Each pole of a three-pole, 100 A circuit breaker must interrupt up to 65 kA at 240 V and 18 kA at 600 V, and does so with a stack of ten identical plates at 2.2 mm pitch that draw in the arc, split it and cool it; 3,000,000 plates are needed a year. Seen from the plate's centre, an insulating wall 1.5 mm thick stands 6.75 mm to either side, with two slots for each plate, 2.92 mm long and 1 mm high, centred 3.25 mm in front and behind; the plate may reach 8.3 mm sideways, 7 mm forwards and 7 mm back, where a vent screen follows. A contact arm 5 mm wide swings through the stack about an axis 30.5 mm in front of the centre, its end on a radius of 31.3 mm, and play may let it stray an estimated 0.9 mm sideways.

The plate has to attract the arc and still let the arm through, so it is magnetic steel with a notch. The arc's own field pulls it towards the notch's closed end, which copper would not do. Ten plates make eleven short arcs, at about 30 V each some 330 V.

The notch narrows from 8 to 7.6 mm. That leaves 1.3 mm beside the 5 mm arm, or 0.4 mm once play has taken its 0.9. It ends 3.2 mm behind the centre, while the arm gets only 31.3 - 30.5 = 0.8 mm past it, and 3.3 mm of steel closes the back.

Two tabs a side, 3 mm wide, press into the 2.92 mm slots. The front pair sits on the legs, which would otherwise be free to rattle. At 1 mm thick the plate fills its slots and leaves 1.2 mm of air to the next one.

It is blanked from DC01 in one flat piece and nickel plated.

CAD program (build123d, mm):

```python
"""Arc plate."""

from build123d import *

CUT = Mode.SUBTRACT
POLE_ROOM = 13.5
CHUTE_L = 14
CHUTE_T = 1.5
ARC_T = 1
ARC_TAB = 3
ARC_TABS = 6.5


def rounded(*corners, r=0, mode=Mode.ADD):
    """Sketches a polygon with corners of radius r; a third number gives a corner its own."""
    points, bends = [Vector(*tuple(c)[:2]) for c in corners], []
    for before, point, after, corner in zip(points[-1:] + points, points, points[1:] + points, corners):
        radius = corner[2] if isinstance(corner, tuple) and len(corner) == 3 else r
        a, b = (before - point).normalized(), (after - point).normalized()
        run, middle = radius * (a + b).length / (a - b).length, radius * (2 / (a - b).length - 1)
        bends.append([point + a * run, point + (a + b).normalized() * middle, point + b * run] if radius else [point])
    with BuildLine(mode=Mode.PRIVATE) as outline:
        for bend, following in zip(bends, bends[1:] + bends):
            if len(bend) > 1:
                ThreePointArc(*bend)
            Line(bend[-1], following[0])
    make_face(outline.edges(), mode=mode)


x, y = POLE_ROOM / 2 - 0.05, CHUTE_L / 2 - 0.5
with BuildPart() as plate:
    with BuildSketch():
        rounded((-x, -y), (x, -y), (x, y), (-x, y), r=0.6)
        with GridLocations(0, ARC_TABS, 1, 2):
            RectangleRounded(POLE_ROOM + 2 * CHUTE_T, ARC_TAB, 0.5)
        rounded((-4, -y - 1), (4, -y - 1), (3.8, 1.7), (0, 3.2), (-3.8, 1.7), r=0.6, mode=CUT)
    extrude(amount=ARC_T / 2, both=True)

result = plate.part
```
